A small motor drives a ball-spinning roller through one pair of spur gears. The driven gear, on the roller, is to be designed.

- Speed: 12,000 rpm, twice that of the driver.
- Torque: 4 mN m lasting, 12 mN m peak.
- Driver: 48 teeth, module 0.5, 20° pressure angle, 4 mm wide, with its axis 18.1 mm away.
- Shaft: a plain seat 5.03 mm across and 9.5 mm long, ending inboard at an 8 mm step. The gear must hold on it without slip or wobble.
- Datum: outer end of the seat. The driver's teeth lie from 0 to 4 mm inboard; a bearing sits 0.5 mm outboard.
- Inboard of the seat, a 12 mm rubber sleeve begins. Nothing beside it may stand out toward the ball, except the teeth.
- No lubrication service; dust.
- The laboratory needs 6 a year.

Twice the driver's speed means 24 teeth of module 0.5. The pitch diameter is 12 mm, and the 18.1 mm centre distance leaves 0.1 mm for tolerances.

At peak the teeth carry 0.012 / 0.006 = 2 N, only about 3 MPa. Strength does not decide the material. Brass does well because it turns, reams and hobs cleanly and runs with little grease.

The teeth are 4 mm wide, as on the driver. A hub of 10 mm continues to 9.5 mm, so the gear grips the whole seat and cannot wobble. The hub is smaller than the 10.75 mm root circle, which lets the hob run out over it, and it stays below the rubber sleeve's surface.

The bore is reamed to 5 mm and pressed on with 0.03 mm of interference. A set screw would have only 2.5 mm of hub wall and would upset the balance at this speed; a plain press fit does not. A 0.3 mm lead-in at the hub end starts the press.

The model, in FreeCAD:

```python
"""Roller gear."""

import FreeCAD as App
import Part
from FreeCAD import Vector
from math import acos, cos, degrees, radians, sin, tan

LEAD_IN = 0.3
BACKLASH = 0.03
DRIBBLER_MODULE = 0.5
ROLLER_TEETH = 24
GEAR_W = 4
ROLLER_GEAR_HUB, ROLLER_GEAR_L, ROLLER_GEAR_BORE = 10, 9.5, 5


def polar(r, angle):
    return Vector(r * cos(radians(angle)), r * sin(radians(angle)), 0)


def flank(module, teeth, r, backlash):
    """Half the angle of a 20 degree involute tooth at radius r."""
    pitch_r = module * teeth / 2
    pressure = acos(min(1, pitch_r * cos(radians(20)) / r))
    return 90 / teeth + degrees(tan(radians(20)) - radians(20) - tan(pressure) + pressure - backlash / 2 / pitch_r)


def gear_outline(module, teeth):
    """A spur gear with a tooth on +x."""
    pitch_r = module * teeth / 2
    root_r, tip_r = pitch_r - 1.25 * module, pitch_r + module
    start_r = max(root_r, pitch_r * cos(radians(20)))
    radii = (start_r, (start_r + tip_r) / 2, tip_r)
    halves = [flank(module, teeth, r, BACKLASH) for r in radii]
    edges, step = [], 360 / teeth
    for k in range(teeth):
        rising, falling = ([polar(r, k * step + side * a) for r, a in zip(radii, halves)] for side in (-1, 1))
        edges += [
            Part.Arc(*rising).toShape(),
            Part.LineSegment(rising[2], falling[2]).toShape(),
            Part.Arc(*falling[::-1]).toShape(),
        ]
        gap = [polar(r, a) for r, a in ((start_r, k * step + halves[0]), (root_r, k * step + halves[0]), (root_r, (k + 1) * step - halves[0]), (start_r, (k + 1) * step - halves[0]))]
        edges += [Part.LineSegment(a, b).toShape() for a, b in zip(gap, gap[1:])]
    return Part.Face(Part.Wire(edges))


gear = gear_outline(DRIBBLER_MODULE, ROLLER_TEETH).extrude(Vector(0, 0, GEAR_W))
gear = gear.fuse(Part.makeCylinder(ROLLER_GEAR_HUB / 2, ROLLER_GEAR_L)).removeSplitter()
gear = gear.cut(Part.makeCylinder(ROLLER_GEAR_BORE / 2, ROLLER_GEAR_L))
gear = gear.cut(Part.makeCone(ROLLER_GEAR_BORE / 2, ROLLER_GEAR_BORE / 2 + LEAD_IN, LEAD_IN, Vector(0, 0, ROLLER_GEAR_L - LEAD_IN)))

result = gear.removeSplitter()
Part.show(result)
```
